- Job: carries the soft tyre of a floor robot's drive wheel and takes the axle's torque to it.
- Datum: the axle's centreline and the wheel's middle plane; outboard is positive.
- Axle: 6 mm round up to a shoulder at -8.5, then a hexagon 5.1 across flats to +4.5, then a 5 mm tip. A retaining clip, 9 mm outside, is pushed on sideways with its inner face at +5.1.
- Tyre: thermoplastic elastomer moulded onto the hub, 68 mm outside, about 17 mm wide, at least 2.5 mm deep with its tread. It must not turn or creep off.
- Room: a gear case reaches to -9.5; the bay's wall is at +11.
- Loads: 0.5 N m peak, and 35 N when one wheel carries the whole robot.
- Indoors, with dust, hair and damp floors.
- 120,000 a year.

Torque has to pass from a small hexagon to a large soft ring, at 120,000 a year, so I mould the hub in ABS with both connections in it. The socket is 13.5 long and slides on by hand. It is 5.45 across flats at its inboard mouth, and its draft narrows it to 5.18 where the axle's hexagon ends. The axle's edges bear there first, within the web, 1.4 mm from the middle of each flat: 500 / (6 x 1.4) = 60 N an edge. At ABS's yield of about 40 MPa that needs 1.5 mm2, and the edges bed in by a few hundredths of a millimetre to find it. The wheel can turn about 1.5 degrees each way on the axle before it drives, and about 2 degrees more once the edges have bedded in by 0.05 mm (0.05 / 1.4 = 0.036 rad), which I accept for easy fitting.

The boss ends at the shoulder, and a 2 mm web ends at +5, just inside the clip. A recess 38 mm across leaves room to push the clip in. Six 1.5 mm ribs tie web and boss together.

The drum is 59 mm across, with a rim about 2 mm thick. Twelve ribs, 1 mm proud, key the tyre against turning, and a 62 mm flange stops it creeping inboard. Outboard, only the tyre's bond to the ABS holds it.

The model, in build123d:

```python
"""Wheel hub."""

import math
from build123d import *

DRAFT = 0.6
THIN = 2.0
WHEEL_X = 130
WHEEL_WIDTH = 18
HUB_D = 59
CASE_X = 100.5
AXLE_FLATS = 5.1
AXLE_DEPTHS = (-2.1, 21, 34.5, 37.7)
CUT = Mode.SUBTRACT


def polar(r, angle):
    return r * math.cos(math.radians(angle)), r * math.sin(math.radians(angle))


def outline(*corners):
    """A corner's third number is its radius."""
    with BuildSketch() as sketch:
        Polygon(*[corner[:2] for corner in corners], align=None)
        for x, y, radius in (corner for corner in corners if len(corner) > 2):
            fillet(sketch.vertices().sort_by_distance((x, y))[0], radius)
    face = sketch.face()
    return face if face.normal_at().Z > 0 else -face


def hull(*circles):
    """The outline round circles (x, y, r), given anticlockwise."""
    pairs = list(zip(circles, circles[1:] + circles[:1]))
    normals = [math.degrees(math.atan2(b[1] - a[1], b[0] - a[0]) - math.acos((a[2] - b[2]) / math.dist(a[:2], b[:2]))) for a, b in pairs]
    on = lambda c, angle: Vector(c[0], c[1]) + Vector(polar(c[2], angle))
    edges = []
    for k, (a, b) in enumerate(pairs):
        middle = normals[k - 1] + (normals[k] - normals[k - 1]) % 360 / 2
        edges += [Edge.make_three_point_arc(on(a, normals[k - 1]), on(a, middle), on(a, normals[k])), Edge.make_line(on(a, normals[k]), on(b, normals[k]))]
    return Face(Wire(edges))


def rectangle(x0, x1, y0, y1, r=0):
    (x0, x1), (y0, y1) = sorted((x0, x1)), sorted((y0, y1))
    if r:
        return hull((x1 - r, y0 + r, r), (x1 - r, y1 - r, r), (x0 + r, y1 - r, r), (x0 + r, y0 + r, r))
    return outline((x0, y0), (x1, y0), (x1, y1), (x0, y1))


def hexagon(flats):
    return outline(*[polar(flats / math.sqrt(3), 60 * k) for k in range(6)])


def prism(face, z0, z1, draft=DRAFT):
    """The outline at z0, narrowing toward z1."""
    rise = (0, 0, abs(z1 - z0))
    solid = Solid.extrude_taper(face, rise, draft) if draft else Solid.extrude(face, rise)
    return Pos(0, 0, z0) * (solid if z1 > z0 else solid.mirror(Plane.XY))


def block(x0, x1, y0, y1, z0, z1, r=0, draft=DRAFT):
    return prism(rectangle(x0, x1, y0, y1, r), z0, z1, draft)


def turned(*corners):
    """A section (r, z) revolved about z; its seam lies on the +y side."""
    return Solid.revolve(Rot(0, 0, 90) * Plane.XZ.location * outline(*corners), 360, Axis.Z)


def cut(*solids):
    add(list(solids), mode=CUT)


def hub_drum():
    """The hub's outside: a flange, a drum, and twelve ribs that key the tyre. z = 0 is the wheel's middle, +z its outer side."""
    r, half = HUB_D / 2, WHEEL_WIDTH / 2
    drum = turned((0, -half), (r + 1.5, -half), (r + 1.5, 1.2 - half), (r + 0.1, 1.2 - half), (r - 0.1, half - 0.5), (r - 0.6, half), (0, half))
    return drum.fuse(*[Rot(0, 0, 30 * k + 15) * block(r - 1, r + 1.1, -1, 1, 1 - half, half - 3) for k in range(12)])


r, half = HUB_D / 2, WHEEL_WIDTH / 2
low, web = (CASE_X + depth - WHEEL_X for depth in AXLE_DEPTHS[1:3])
with BuildPart() as part:
    add(hub_drum())
    cut(turned((0, -half), (r - 1.9, -half), (r - 2.1, half - 3), (21.1, half - 3), (21, web - THIN), (4.8, web - THIN), (4.6, low), (0, low)),
        turned((0, web), (19.1, web), (19.2, half - 1), (r - 2.2, half - 1), (r - 2.1, half), (0, half)))
    add([Rot(0, 0, 60 * k) * block(4, 20.5, -0.75, 0.75, web - 1, -3) for k in range(6)])
    cut(prism(hexagon(AXLE_FLATS + 0.35), low, web))

result = part.part
```
